This part carries a mower's engine and closes the blade chamber from above. Zero is the crankshaft; x runs to the left, y to the rear. The belt line points 47 degrees from x toward y.

- Engine, 42 kg: 100 mm boss, four M10 on a 254 mm circle at 45 degrees.
- Alternator, 290.7 along the belt line, moves 19 in and 25 out. Its bolt heads hang through this part, 118 across. M10 pivot and lock: 128 to either side.
- Clutch pin, 12.6 mm: 100 along. Its lead's 10 mm grommet: 160 along, 35 left.
- Belt guard's press nuts, 8.7 mm: -80 and 172 along, 104 to either side.
- Regulator, M4: x -145 and 5, y 232.5 and 357.5.
- Lifting rails, M10: x ±411.6, y -140, 65, 140.
- Guide posts, M10, adjustable: x ±318, y 75.

The skirt's outside radius is 476; the tracks start at x ±495. A blade strike twists the engine with 170 N m. Wet grass below. 300 yearly.

Nearly every neighbour meets this piece on a flat face, so it is a flat disc with holes, and one laser cut puts them all in true position. I use S235, which welds readily to the chamber's walls, and paint it.

The disc is 952 mm across. That covers the skirt's upper edge and leaves 19 mm to each track. It is 4.76 mm thick. A blade strike puts 170 / 0.127 / 4 = 335 N on each engine bolt, only 7 MPa of pressure on the hole, so the bolts don't set the thickness; I choose it for stiffness under the engine.

The engine's boss gets a 101 mm hole. The alternator needs a window, not a hole, because its bolt heads travel with it: a slot 126 mm wide, with 44 mm between its end centres, follows the whole adjustment. The guide posts' holes are 12 mm for M10 bolts, so each post can be lined up before it is tightened.

The model, in FreeCAD:

```python
"""Deck top."""

import math
import FreeCAD as App
import Part
from FreeCAD import Vector

T3_16 = 4.76
T3_8 = 9.53
CLEAR = {3: 3.4, 4: 4.5, 5: 5.5, 6: 6.6, 8: 9, 10: 11, 12: 13.5, 16: 17.5}  # clearance holes
SIDES = (-1, 1)
RAIL_X = 398
DECK_Y = -125
DECK_R = 470
SKIRT_T = 6
ENGINE_PCD = 254
ENGINE_BOSS = 100
ALT_C = 290.7
ALT_ANGLE = 47
ALT_ARM = 128
ALT_TRAVEL = (-19, 25)  # inward to fit the belt, outward to take it up (RMA IP-20)
GUARD_W = 180
GUARD_BOLTS = [(u, s * (GUARD_W / 2 + 14)) for u in (-80, 172) for s in SIDES]
CLUTCH_STOP_AT, CLUTCH_STOP, CLUTCH_LEAD_AT = (100, 0), (12.6, 57), (160, 35)  # both lie inside the belt's loop, so that the belt drops off freely
REGULATOR_AT = (-70, 170)  # on the deck, in the open air behind the engine
SLEEVE_L = 64
BUSH_FLANGE = 1.5
END_PLAY = 0.6
CRANK_X = RAIL_X + SLEEVE_L / 2 + BUSH_FLANGE + END_PLAY  # inner face of the bell cranks that lift the deck, not of the engine's crank
DECK_RAIL_X = CRANK_X + T3_8
DECK_RAIL_BOLTS = [(DECK_RAIL_X - 30, y) for y in (-265, -60, 15)]
GUIDE_X = 318
GUIDE_Y = -50
GUIDE_HOLE = 12
GROMMET_HOLE = 10
PLATE_Z = 557
UNITS = {"Motor driver": ([(-255, PLATE_Z), (255, PLATE_Z)], 140, 104, 45), "Satellite receiver": ([(-132, PLATE_Z)], 70, 90, 28),
         "Converter": ([(132, PLATE_Z)], 70, 90, 34), "Charge regulator": ([], 180, 110, 55),
         "Contactor": ([(405, 524)], 56, 50, 60), "Converter fuse": ([(350, 545)], 24, 40, 22), "Start fuse": ([(-405, 545)], 24, 40, 22), "Main fuse": ([], 70, 24, 25)}


def polar(radius, degrees):
    return radius * math.cos(math.radians(degrees)), radius * math.sin(math.radians(degrees))


def ring_of(diameter, count, start=0):
    return [polar(diameter / 2, start + k * 360 / count) for k in range(count)]


def grid(width, height):
    return [(a * width / 2, b * height / 2) for a in SIDES for b in SIDES]


def on_deck(along, aside):
    """A point of the deck, measured along the belt drive and to its left."""
    point = App.Rotation(Vector(0, 0, 1), ALT_ANGLE).multVec(Vector(along, aside, 0))
    return point.x, point.y


def cut_holes(plate, spots, diameter):
    """Round holes through the plate."""
    return plate.cut([Part.makeCylinder(diameter / 2, T3_16, Vector(x, y, 0)) for x, y in spots])


def slot(separation, width):
    """A slot along X, centred on the origin, as thick as the plate."""
    a, r = separation / 2, width / 2
    wire = Part.Wire([
        Part.LineSegment(Vector(-a, -r, 0), Vector(a, -r, 0)).toShape(),
        Part.Arc(Vector(a, -r, 0), Vector(a + r, 0, 0), Vector(a, r, 0)).toShape(),
        Part.LineSegment(Vector(a, r, 0), Vector(-a, r, 0)).toShape(),
        Part.Arc(Vector(-a, r, 0), Vector(-a - r, 0, 0), Vector(-a, -r, 0)).toShape(),
    ])
    return Part.Face(wire).extrude(Vector(0, 0, T3_16))


ALT_PIVOT, ALT_LOCK, ALT_WINDOW = (ALT_C, -ALT_ARM), (ALT_C, ALT_ARM), 126
CLINCH_HOLE = 8.7


def unit_holes(name):
    _, width, height, _ = UNITS[name]
    return grid(width - 30, height + 15) if width > 100 else [(0, s * (height + 15) / 2) for s in SIDES]


top = Part.makeCylinder(DECK_R + SKIRT_T, T3_16)
top = cut_holes(top, [(0, 0)], ENGINE_BOSS + 1)
top = cut_holes(top, ring_of(ENGINE_PCD, 4, 45), CLEAR[10])
window = slot(ALT_TRAVEL[1] - ALT_TRAVEL[0], ALT_WINDOW)
window.Placement = App.Placement(Vector(*on_deck(ALT_C + sum(ALT_TRAVEL) / 2, 0), 0), App.Rotation(Vector(0, 0, 1), ALT_ANGLE))
top = top.cut(window)
top = cut_holes(top, [on_deck(*CLUTCH_STOP_AT)], CLUTCH_STOP[0] + 0.3)
top = cut_holes(top, [on_deck(*CLUTCH_LEAD_AT)], GROMMET_HOLE)
top = cut_holes(top, [(REGULATOR_AT[0] + u, REGULATOR_AT[1] - DECK_Y + v) for u, v in unit_holes("Charge regulator")], CLEAR[4])
top = cut_holes(top, [on_deck(*ALT_PIVOT), on_deck(*ALT_LOCK)], CLEAR[10])
top = cut_holes(top, [on_deck(*spot) for spot in GUARD_BOLTS], CLINCH_HOLE)
top = cut_holes(top, [(s * x, y - DECK_Y) for s in SIDES for x, y in DECK_RAIL_BOLTS], CLEAR[10])
top = cut_holes(top, [(s * GUIDE_X, GUIDE_Y - DECK_Y) for s in SIDES], GUIDE_HOLE)

result = top
Part.show(result)
```
